Design the blade that goes under a silicon wafer in hand tweezers.

- Datum: x from the tool's front edge, z from the wafer's underside.
- Wafer: 150 mm across, 0.675 mm thick, up to 150 °C; no metal contact. It must be located with its rim at x = 12.2 on the centre line. In a cassette the blade may be 2.2 mm thick under it.
- Upper jaw: 3.1 mm holes at x = 10.8, 18.8 mm each side of centre. Its underside opens to z = 2.7, and the wafer must never slip past.
- Steel arm: 6.4 mm wide, 1.5 mm thick, tip at x = 15.5, inner face at z = −0.65, parallel to the wafer. M2 screws at x = 19.9 and 28.7 reach 3.5 mm past that face.
- The tool lies on a plate with the arm clear.
- Sleeve: two ledges stop at x = 24.5, from 4.5 mm off centre outward, z = 0 to 1, with 50 N in all.
- Static-dissipative; 2,000 a year.

A thin wedge has to slip under the wafer and still carry screws behind it. Dissipative PEEK takes the heat and the washing. It is injection moulded, then drilled and tapped.

The sole is flat and lies 6.5° to the wafer. It starts from a 0.15 mm edge and reaches 1.94 mm thickness at the rim, inside the 2.2 mm allowed. Below 5.9° the arm's tip would touch the plate; here it clears by 0.17 mm.

The upper jaw's holes lie 76 mm from the wafer's centre, 1 mm outside its rim, so studs of 2 mm diameter locate it. At 4 mm high they still enter the holes by 1.3 mm when open.

Behind the rim a 35° ramp rises to a block 3.65 mm thick, enough for the screws. The arm sinks into a pocket with 0.15 mm of play a side. The back face, 11 mm wide and topping out at z = 1, meets the ledges at about 29 MPa.

The part in build123d (millimetres):

```python
"""Lower jaw. Origin: over the middle of the front edge, in the plane of the land."""

from math import radians, tan
from build123d import *

DRAFT = 1
ARM_T = 1.5
TIP_X = 15.5
NECK_W = 6.4
TIP_R = 0.5
SCREW_XS = (19.9, 28.7)
SCREW_D = 2
JAW_W, JAW_CORNER_X, JAW_BACK_X, JAW_BACK_W, JAW_R = 43.5, 15.4, 24.5, 11, 0.5
RAMP_X = 14.2
LOWER_RAMP = 35
BLEND_R = 2.5
TANG_END_X, TANG_W, TANG_T, TANG_R = 32, 6.2, 3.65, 1.5  # takes the screws
BEVEL_X = 5
EDGE_Z, EDGE_T, NOSE_X, NOSE_Z = -0.55, 0.15, 1.4, -0.1  # the edge goes under the round of a wafer's rim
SOLE = 6.5  # degrees: arm and sleeve stay above the plane of the flat underside
SEAT_Z, BACK_Z, POCKET_PLAY = -0.65, 1, 0.15
STUD_X, STUD_SPAN, STUD_D, STUD_R = 10.8, 37.6, 2, 0.6
STUD_H = 4  # stays in its hole at full opening
STUDS = [(STUD_X, STUD_SPAN / 2), (STUD_X, -STUD_SPAN / 2)]
REACH = 60  # past any face of a jaw or of its mould
LOWER_ARM = Pos(TIP_X, 0, SEAT_Z) * Rot(180, 0, 0)


def at_x(sketch, *stations):
    """The sketch's corners at these stations."""
    return [corner for corner in sketch.vertices() if any(abs(corner.X - x) < 0.01 for x in stations)]


def below(line, radius=0):
    """All that lies under a line of (x, z) seen from the side, its corners blended."""
    (_, front_z), *corners, (_, back_z) = line
    with BuildPart() as room:
        with BuildSketch(Plane.XZ) as side:
            Polygon((-REACH, -REACH), (REACH, -REACH), (REACH, back_z), *line[::-1], (-REACH, front_z), align=None)
            if radius:
                fillet(at_x(side, *[x for x, _ in corners]), radius)
        extrude(amount=REACH, both=True)
    return room.part


def below_ramp(x, z, angle, face):
    """All that lies under a flat at z, a ramp that rises from it at x, and the plane that the ramp runs into."""
    top, end = (Plane(face).intersect(Axis(start, way))
                for start, way in (((x, 0, z), (1, 0, tan(radians(angle)))), ((2 * JAW_BACK_X, 0, 0), (0, 0, 1))))
    return below([(0, z), (x, z), (top.X, top.Z), (end.X, end.Z)], BLEND_R)


def jaw_plate(z, height):
    """The outline that the jaws share, drafted upward from z."""
    with BuildPart() as plate:
        with BuildSketch(Plane.XY.offset(z)) as plan:
            with BuildLine():
                Polyline((0, 0), (0, JAW_W / 2), (JAW_CORNER_X, JAW_W / 2), (JAW_BACK_X, JAW_BACK_W / 2), (JAW_BACK_X, 0))
                mirror(about=Plane.XZ)
            make_face()
            fillet(plan.vertices(), JAW_R)
        extrude(amount=height, dir=(0, 0, 1))
        draft(plate.faces().filter_by(Plane.XY, reverse=True), Plane.XY.offset(z), DRAFT)
    return plate.part


def jaw_tang(x, z, height):
    """The block for the screws, from x back, drafted upward from z."""
    with BuildPart() as tang:
        with BuildSketch(Pos(x, 0, z)):
            RectangleRounded(TANG_END_X - x, TANG_W, TANG_R, align=(Align.MIN, Align.CENTER))
        extrude(amount=height, taper=DRAFT)
    return tang.part


def under_lower_jaw():
    """All that lies under the blade's sole and the tang, with the pocket that sinks the arm's neck."""
    sole_z = EDGE_Z - TIP_X * tan(radians(SOLE))
    with BuildPart() as room:
        add(below([(0, EDGE_Z), (TIP_X, sole_z), (JAW_BACK_X, sole_z), (JAW_BACK_X, SEAT_Z)]))
        with BuildSketch(LOWER_ARM * Pos(-POCKET_PLAY, 0)):
            RectangleRounded(JAW_BACK_X, NECK_W + 2 * POCKET_PLAY, TIP_R, align=(Align.MIN, Align.CENTER))
        extrude(amount=2 * ARM_T, taper=-DRAFT)
    return room.part


tapped = True

with BuildPart() as jaw:
    add(jaw_plate(-2 * ARM_T, 4 * ARM_T) & below_ramp(RAMP_X, 0, LOWER_RAMP, Pos(0, 0, BACK_Z)))
    add(jaw_tang(STUD_X, SEAT_Z, 2 * TANG_T) & below_ramp(RAMP_X, 0, LOWER_RAMP, LOWER_ARM * Pos(0, 0, -TANG_T)))
    add(under_lower_jaw(), mode=Mode.SUBTRACT)
    # Bevel and nose
    with BuildSketch(Plane.XZ):
        Polygon((0, 0), (0, EDGE_Z + EDGE_T), (NOSE_X, NOSE_Z), (BEVEL_X, 0), align=None)
    extrude(amount=JAW_W, both=True, mode=Mode.SUBTRACT)
    with BuildSketch(), Locations(STUDS):
        Circle(STUD_D / 2)
    extrude(amount=STUD_H, taper=DRAFT)
    fillet(jaw.edges().group_by(Axis.Z)[-1], STUD_R)
    if tapped:
        with Locations([LOWER_ARM * Pos(x - TIP_X, 0) for x in SCREW_XS]):
            Hole(SCREW_D / 2)

result = jaw.part
```
